- Turning iron of a two-pole DC motor at 1,750 rpm: carries the coils and 3.4 mWb of flux from pole to pole.
- Shaft seat: 22.25 mm diameter, 95 mm of it free for the core; press fit.
- Magnets: inside radius 42.0 mm, each spanning 130 degrees. Keep at least 0.6 mm of running gap.
- Commutator: 18 bars, one coil to a bar.
- Each slot takes 46 wires of 1.06 mm, dropped in from outside, and at most half of it may be copper.
- A paper wedge 8.5 mm wide and 1 mm thick closes each slot from within.
- 3,000 a year.

The flux reverses about 58 times a second in each tooth, so solid steel would heat up. The core is a stack of stamped 0.5 mm sheets, interlocked, 95 mm long.

It is 82.5 mm across, which leaves 0.75 mm to the magnets. Eighteen bars with a coil each suit 18 slots, with two coil sides in every slot.

The teeth are 4 mm wide all the way, so no spot chokes the flux. About 6.5 of them face a magnet: 3.4 mWb / (6.5 x 4 x 95 mm) = 1.4 T. Below the slots 10.4 mm of iron carries half the flux at 1.7 T.

The slots widen outwards and hold the wire at about 40% copper. The tooth tips close each one to a 2.5 mm mouth, wide enough for the wire and narrow enough to hold the wedge. The 22.225 mm bore grips the shaft.

CAD program (CadQuery, mm):

```python
"""Armature core."""

import math
import cadquery as cq

CORE_L = 95
CORE_D = 82.5
CORE_BORE = 22.225
SLOTS = 18
SLOT_IN = 21.5
SLOT_OUT = 38.5
SLOT_MOUTH = 2.5
TOOTH_W = 4


def slots(outer):
    """The armature's slots out to a radius, between teeth of even width."""
    half = math.pi / SLOTS
    points = [
        (r, s * (r * math.tan(half) - TOOTH_W / 2 / math.cos(half)))
        for r, s in ((SLOT_IN, -1), (outer, -1), (outer, 1), (SLOT_IN, 1))
    ]
    slot = cq.Workplane("XY").polyline(points).close().extrude(CORE_L)
    return cq.Workplane("XY").polarArray(0, 0, 360, SLOTS).eachpoint(slot.val())


core = (
    cq.Workplane("XY")
    .circle(CORE_D / 2)
    .circle(CORE_BORE / 2)
    .extrude(CORE_L)
    .cut(slots(SLOT_OUT))
    .polarArray(SLOT_OUT, 0, 360, SLOTS)
    .rect(8, SLOT_MOUTH)
    .extrude(CORE_L, combine="cut")
)

result = core
```
